This nut clamps a top jaw to the master jaw of a lathe chuck and keys the two together sideways. Heights are from the chuck's face, radii from its axis.

1. Master jaw slot: 14 mm neck; T-head 21 mm wide, from 9.5 to 17 mm below the face, with 1 mm radii under its lips. It is blind at 35.5 mm radius and open at 104.5 mm.
2. Top jaw slot: 14 mm wide, roof 6 mm above the face.
3. Two M12 screws of class 12.9 stand at 54.75 and 79.75 mm radius, end 15.5 mm below the face and are tightened to 107 N m.
4. With its top jaw, the nut must shift at least 12 mm outward from there and stay wholly in the slot.
5. It is slid in and out by hand, among coolant and chips.
6. 4,500 a year are needed.

Screw preload is the main load: 107 N m gives about 107/(0.2 × 0.012) = 45 kN a screw, 89 kN in all. The shoulders touch the slot's lips over only about 170 mm², so they bear some 530 MPa. That calls for 42CrMo4, milled from bar, tapped, hardened and tempered, and blackened against coolant.

The foot is 20 mm wide and 7 mm thick. Its shoulders have 1 mm chamfers to clear the radii under the lips. The tongue is ground to 13.97 mm and rises 5 mm above the face, so it locates both jaws and still clears the roof by 1 mm. The screws engage over about 20 mm.

At 46 mm long, the nut ends at 90.25 mm radius and can move 14 mm outward before it overhangs. Chamfers of 4 mm on the foot's corners take 1 mm off the tongue's too, as a lead-in.

CAD program (OpenSCAD, mm):

```openscad
// T-nut.

$fn = 96;

MASTER_OUT = 104.5;
ROOT_R = 1;  // chamfer on the foot's shoulders, clears the radii under the slot's lips
TOOTH = 1.5;
SLOT_W = 14;
TEE_TOP = -9.5;
SOFT_OUT = MASTER_OUT - TOOTH / 2;
JAW_M = 12;
JAW_SPACING = 25;
TNUT_X = SOFT_OUT - 24 - JAW_SPACING / 2;
JAW_HOLES = [for (side = [-1, 1]) [TNUT_X + side * JAW_SPACING / 2, 0]];
TNUT_L = 46;
TNUT_W = 20;
TNUT_TOP = 5;
TNUT_FOOT = -16.5;
TONGUE_W = SLOT_W - 0.03;
TNUT_CORNER = 4;  // takes 1 off the tongue's corners too, as a lead-in
eps = 0.01;

// Cross-section of the nut: y across the slot, z up
module tee() {
    polygon([
        [-TNUT_W / 2, TNUT_FOOT],
        [TNUT_W / 2, TNUT_FOOT],
        [TNUT_W / 2, TEE_TOP - ROOT_R],
        [TNUT_W / 2 - ROOT_R, TEE_TOP],
        [TONGUE_W / 2, TEE_TOP],
        [TONGUE_W / 2, TNUT_TOP],
        [-TONGUE_W / 2, TNUT_TOP],
        [-TONGUE_W / 2, TEE_TOP],
        [-TNUT_W / 2 + ROOT_R, TEE_TOP],
        [-TNUT_W / 2, TEE_TOP - ROOT_R]
    ]);
}

// Plan view, with chamfered corners
module outline() {
    translate([TNUT_X, 0])
        hull() {
            square([TNUT_L, TNUT_W - 2 * TNUT_CORNER], center = true);
            square([TNUT_L - 2 * TNUT_CORNER, TNUT_W], center = true);
        }
}

difference() {
    intersection() {
        rotate([90, 0, 90])
            linear_extrude(height = MASTER_OUT)
                tee();
        translate([0, 0, TNUT_FOOT - eps])
            linear_extrude(height = TNUT_TOP - TNUT_FOOT + 2 * eps)
                outline();
    }
    for (p = JAW_HOLES)
        translate([p[0], p[1], TNUT_FOOT - eps])
            cylinder(r = JAW_M / 2, h = TNUT_TOP - TNUT_FOOT + 2 * eps);
}
```
